Six posts hold the upper deck of a serving robot above its chassis. We build 200 robots a year, so 1,200 posts.

- Below: a steel chassis plate, 4 mm thick, with a 6.6 mm hole for each post.
- Above: an aluminium deck, 6 mm thick, with a 6.6 mm hole in line.
- The facing surfaces of the two plates are 100 mm apart.

The robot's mast stands on the deck. When the body sways over a door sill, a post is pushed or pulled with up to 500 N. The deck comes off for repairs, from above, while the posts stay on the chassis. There is free space under the chassis and over the deck. Floors are mopped, so expect damp.

A post that stays behind when the deck lifts off needs its own fixing at each end. Below it has an M6 stud 14 mm long: 4 mm for the plate and the rest for a lock nut. Above it is tapped M6, 15 mm deep, so a 16 mm screw through the 6 mm deck finds 10 mm of thread.

I turn it from 13 mm hexagon bar in free-cutting steel. The hexagon is left as it is over the full 100 mm, so a common spanner holds the post while the nut is tightened, and no flats need milling.

A neck of 4.6 mm, 2 mm long, lets the thread run out so that the shoulder sits flat. It ends inside the plate's thickness, and the nut meets full thread. The neck is the weakest section: 500 N/16.6 mm² = 30 MPa. Zinc plating handles the damp.

The model, in build123d:

```python
"""Pillar. Hexagon bar with an M6 stud below and a tapped hole above."""

import math
from build123d import *

PITCH = {3: 0.5, 4: 0.7, 5: 0.8, 6: 1, 8: 1.25}
PILLAR_L = 100
PILLAR_AF = 13
PILLAR_STUD = 14
PILLAR_TAP = 15


def circle_points(diameter, count, start=0):
    return [(diameter / 2 * math.cos(a), diameter / 2 * math.sin(a)) for a in (math.radians(start + 360 * k / count) for k in range(count))]


def revolved(*profile):
    """Adds the solid that a profile of (radius, z) sweeps round z to the piece that is being built."""
    add(Solid.revolve(Face(Wire.make_polygon([(r, 0, z) for r, z in profile])), 360, Axis.Z))


def rod(diameter, z0, z1, mode=Mode.ADD):
    with Locations((0, 0, (z0 + z1) / 2)):
        Cylinder(diameter / 2, abs(z1 - z0), mode=mode)


def hexagon(across_flats, z0, z1, mode=Mode.ADD):
    corners = circle_points(across_flats / math.cos(math.radians(30)), 6)
    add(Solid.extrude(Face(Wire.make_polygon([(x, y, z0) for x, y in corners])), (0, 0, z1 - z0)), mode=mode)


STUD_RELIEF, STUD_NECK = 2, 4.6

with BuildPart() as pillar:
    hexagon(PILLAR_AF, 0, PILLAR_L)
    revolved((0, 0), (STUD_NECK / 2, 0), (STUD_NECK / 2, -STUD_RELIEF), (3, -STUD_RELIEF), (3, 0.7 - PILLAR_STUD), (2.3, -PILLAR_STUD), (0, -PILLAR_STUD))
    rod(6, PILLAR_L - PILLAR_TAP, PILLAR_L, Mode.SUBTRACT)
    rod(6 - PITCH[6], PILLAR_L - PILLAR_TAP - 3, PILLAR_L, Mode.SUBTRACT)

result = pillar.part
```
